One leg of a steered fork has to come off for every wheel change on a robot; this is that leg. Datum: the steering axis at axle height, x along the axle, z up.

The leg hangs from a pulley whose underside is at z 41.3, by two 1/4-20 screws from below at (-29.8, ±21.5). Dowels of 3 mm stand 4.4 mm out of the pulley at (-34.6, ±15.2). The leg also holds up a bearing's inner ring, 88.9 to 93.4 mm across, flush with the pulley; fixed screw heads start at 49.5 mm radius.

The axle is a 9.45 mm shoulder screw, with its 14.3 mm head at x -38.1. The wheel's side is at x -19.05, and its bearing's inner ring, 13.2 mm over the shoulder, ends at x -13 and must be clamped. A shove puts 380 N sideways on the wheel at the floor, z -50.8; a landing puts 345 N upward on this leg. 1,000 a year.

Seen along the axle, the leg is a V: 68 mm wide at the pulley, where the screws want a broad stance, and a 9 mm radius round the axle. It is milled from 6061, 16.6 mm thick, from x -38.1 to -21.5, and so clears the wheel by 2.4 mm.

A notch 24 mm wide splits the upper part into two prongs and saves weight. Each takes one screw in a counterbore from below, with 15.4 mm clamped. The prongs are weakest beside these counterbores, about 18 mm above the axle. If this leg took the whole shove alone, it would see 380 × 69 mm = 26 N m there, about 28 MPa.

The outside is trimmed to a 47.3 mm radius: enough to carry the bearing's ring, and 2 mm clear of the fixed screw heads.

A 13.2 mm boss reaches in to x -13 and clamps the wheel bearing's inner ring. The dowel holes have 0.03 mm of play, so the leg comes off by hand.

The model, in CadQuery:

```python
"""Fork leg A. Carries the axle's head; its boss spaces the wheel."""

import math
import cadquery as cq

INCH = 25.4


def polar(r, angle, about=(0, 0)):
    return about[0] + r * math.cos(math.radians(angle)), about[1] + r * math.sin(math.radians(angle))


def heading(a, b):
    return math.degrees(math.atan2(b[1] - a[1], b[0] - a[0]))


CLEAR_QUARTER = 6.8
COUNTERBORE_QUARTER = 10.5
DOWEL_D = 3
DOWEL_L = 10
DOWEL_PLAY = 0.03
DOWEL_LEAD = 0.3
R6 = (0.375 * INCH, 0.875 * INCH, 7.14, 13.2, 19.4)
TUBE_H = 2 * INCH
WHEEL_D = 4 * INCH
AXLE_Z = WHEEL_D / 2
ARM_T = 4.76
MAIN_T = 7.94
TUBE_Z = 1.75 * INCH
MAIN_TOP = TUBE_Z + TUBE_H + ARM_T
MAIN_Z = MAIN_TOP - MAIN_T
LEG_IN, LEG_OUT, LEG_W, LEG_EAR, LEG_TIP_R, LEG_TRIM_R = 21.5, 1.5 * INCH, 68, 6, 9, 47.3
LEG_H = MAIN_Z - AXLE_Z
LEG_SCREW, LEG_A_DOWEL = ((LEG_IN + LEG_OUT) / 2, 21.5), (-34.6, 15.2)
LEG_A_GRIP = 15.4
LEG_A_NOTCH = (24, 15)
AXLE_D = 0.375 * INCH
AXLE_LEAD = 0.6
HUB_ENDS = (-13, 16)


def wrap(plane, *circles):
    """The outline round circles (x, y, r), given anticlockwise."""
    ways = [
        heading(a, b) - math.degrees(math.acos((a[2] - b[2]) / math.dist(a[:2], b[:2])))
        for a, b in zip(circles, circles[1:] + circles[:1])
    ]
    outline = plane.moveTo(*polar(circles[0][2], ways[-1], circles[0]))
    for k, c in enumerate(circles):
        start, after = ways[k - 1], circles[(k + 1) % len(circles)]
        end = start + (ways[k] - start) % 360
        if c[2]:
            outline = outline.threePointArc(polar(c[2], (start + end) / 2, c), polar(c[2], end, c))
        outline = outline.lineTo(*polar(after[2], end, after))
    return outline.close()


LEG_A_SCREWS = [(-LEG_SCREW[0], side * LEG_SCREW[1]) for side in (-1, 1)]
LEG_A_DOWELS = [(LEG_A_DOWEL[0], side * LEG_A_DOWEL[1]) for side in (-1, 1)]


def leg_blank(notch_w, notch_floor):
    """A V with two prongs, seen along the axle, which is its origin."""
    blank = wrap(
        cq.Workplane("YZ", origin=(-LEG_OUT, 0, 0)),
        (0, 0, LEG_TIP_R),
        (LEG_W / 2 - 4, LEG_H - LEG_EAR, 4),
        (LEG_W / 2, LEG_H, 0),
        (-LEG_W / 2, LEG_H, 0),
        (4 - LEG_W / 2, LEG_H - LEG_EAR, 4),
    ).extrude(LEG_OUT - LEG_IN)
    notch = (
        cq.Workplane("YZ", origin=(-LEG_OUT, 0, notch_floor + LEG_H / 2))
        .rect(notch_w, LEG_H)
        .extrude(LEG_OUT - LEG_IN)
        .edges("|X")
        .fillet(4.5)
    )
    return blank.cut(notch)


boss = cq.Workplane("YZ", origin=(-LEG_IN, 0, 0)).circle(R6[3] / 2).extrude(HUB_ENDS[0] + LEG_IN)
trim = cq.Workplane("XY").circle(LEG_TRIM_R).extrude(LEG_H, both=True)
screws = cq.Workplane("XY").pushPoints(LEG_A_SCREWS).circle(CLEAR_QUARTER / 2).extrude(LEG_H)
counterbores = (
    cq.Workplane("XY").pushPoints(LEG_A_SCREWS).circle(COUNTERBORE_QUARTER / 2).extrude(LEG_H - LEG_A_GRIP)
)

leg = leg_blank(*LEG_A_NOTCH).union(boss)

# The axle's bore, with the lead-in where the axle enters the leg
leg = leg.copyWorkplane(cq.Workplane("ZY", origin=(-LEG_OUT, 0, 0))).cskHole(
    AXLE_D, AXLE_D + 2 * AXLE_LEAD, 90, depth=LEG_OUT
)

leg = leg.intersect(trim).cut(screws).cut(counterbores)

# Dowel seats with a lead-in at the mouth
seat_d = DOWEL_D + DOWEL_PLAY
leg = (
    leg.copyWorkplane(cq.Workplane("XY", origin=(0, 0, LEG_H)))
    .pushPoints(LEG_A_DOWELS)
    .cskHole(seat_d, seat_d + 2 * DOWEL_LEAD, 90, depth=DOWEL_L / 2)
)

result = leg
```
